A patrol robot's welded aluminium hull, 342 mm wide inside with 5 mm bend radii at the floor, needs a cross wall at each end of its battery bay; one design serves both, 400 a year. Measured from the middle of the floor (x across, z up, seen from outside the bay), it carries two motor drivers on M4 screws at x ±52, z 42 and 122; relays or a brake chopper on M4 at x ±97, z 67 and 155; an inertial sensor on M3 at x 75 and 119, z 32; and a fuse panel and earth lead on M5 at x 52, −12 and −110, z 168. The 19 kg battery pushes on the wall with up to 120 N and needs air, and the fuse panel crosses above z 185. On one of the two walls, a pair of tray brackets, 24 mm wide and 5 mm thick, is welded to the outer face at x ±104, z 163 to 168.

The wall ties both hull sides together and serves as a mounting board, so it is one flat 4 mm sheet of 5052, laser-cut and welded in. The battery's 120 N is small for it. The threads set the thickness: 4 mm gives an M4 screw more than five turns, so drivers and relays need no nuts.

It is 342 mm wide and 180 mm high, which leaves 12 mm above the M5 row and 5 mm under the fuse panel. The two lower corners are cut by 8 mm to clear the hull's bends.

The M5 holes are 6.4 mm, for pressed-in nuts. A 70 × 40 mm window at x −97, z 32 lets air reach the battery. It lies on the side that the inertial sensor leaves free. Every hole is cut in every wall, so the two ends take the same part. This takes one hole off the brief's place: at x −110, the earth hole, unused on the wall with the tray brackets, would lie half behind a bracket's end there, and the bracket's upper weld would run across it. It is cut at x −126 instead, which leaves 6.8 mm between hole and bracket. The earth lead's designer is asked to end the lead there, 16 mm further out.

The model, in build123d:

```python
"""Bulkhead. Cross member and wall of the battery bay; its outer face carries two servo drivers, and the relays or the brake chopper.
Drawn flat with that face up; Y is the height above the ground, so the hull's floor, the brief's z = 0, is at Y = 94"""

from build123d import *

HULL_Y = 175
FLOOR_Z = 90
HULL_T = 4
INSIDE_Z = FLOOR_Z + HULL_T
BULKHEAD_TOP = 274
DRIVER_ZS = (136, 216)
RELAY_Y = 97
RELAY_Z = 205
IMU_Z = 126
FUSE_PANEL_SCREW_Z = 262
CLINCH = {4: (5.4, 7.9, 2), 5: (6.4, 8.7, 2), 6: (8.7, 11, 4)}


def grid(xs, ys):
    return [(x, y) for x in xs for y in ys]


def both(*values):
    return [side * v for v in values for side in (-1, 1)]


def mirrored(half):
    """An outline from its half at -y, given with x rising."""
    return [*half, *[(x, -y, *r) for x, y, *r in reversed(half)]]


def level(z):
    return Plane.XY.offset(z)


def on(plane, points):
    return [plane.location * Pos(*p) for p in points]


DRIVER_SCREWS = grid(both(52), [0])
RELAY_SCREWS = grid([0], both(44))
FUSE_PANEL_SCREWS, BOND_SCREW = grid([52, -12], [FUSE_PANEL_SCREW_Z]), (-126, FUSE_PANEL_SCREW_Z)  # the earth hole clears the tray bracket's end
IMU_SCREWS = grid(both(22), [0])
DOWN = (Align.CENTER, Align.CENTER, Align.MAX)


def outline(corners):
    """A sketch through corners (x, y) or (x, y, radius)."""
    if sum(a[0] * b[1] - b[0] * a[1] for a, b in zip(corners, [*corners[1:], corners[0]])) < 0:
        corners = corners[::-1]
    with BuildSketch() as sketch:
        Polygon(*[c[:2] for c in corners], align=None)
        for x, y, *radius in corners:
            if radius and radius[0]:
                fillet(sketch.vertices().sort_by_distance((x, y, 0))[0], radius[0])
    return sketch.sketch


def drill(places, d, depth):
    with Locations(*places):
        Cylinder(d / 2, depth, align=DOWN, mode=Mode.SUBTRACT)


def rounded(width, height, r):
    return outline(mirrored([(-width / 2, -height / 2, r), (width / 2, -height / 2, r)]))


y, face = HULL_Y - HULL_T, level(HULL_T)
with BuildPart() as wall:
    extrude(outline([(-y, BULKHEAD_TOP), (-y, INSIDE_Z + 8), (8 - y, INSIDE_Z), (y - 8, INSIDE_Z), (y, INSIDE_Z + 8), (y, BULKHEAD_TOP)]), HULL_T)
    extrude(Pos(-RELAY_Y, IMU_Z) * rounded(70, 40, 10), HULL_T, mode=Mode.SUBTRACT)  # air reaches the battery
    drill(on(face, [(x, z + y) for z in DRIVER_ZS for x, y in DRIVER_SCREWS]), 4, HULL_T)
    drill(on(face, [(at + x, RELAY_Z + y) for at in both(RELAY_Y) for x, y in RELAY_SCREWS]), 4, HULL_T)
    drill(on(face, [(RELAY_Y + x, IMU_Z + y) for x, y in IMU_SCREWS]), 3, HULL_T)
    drill(on(face, [*FUSE_PANEL_SCREWS, BOND_SCREW]), CLINCH[5][0], HULL_T)

result = wall.part
```
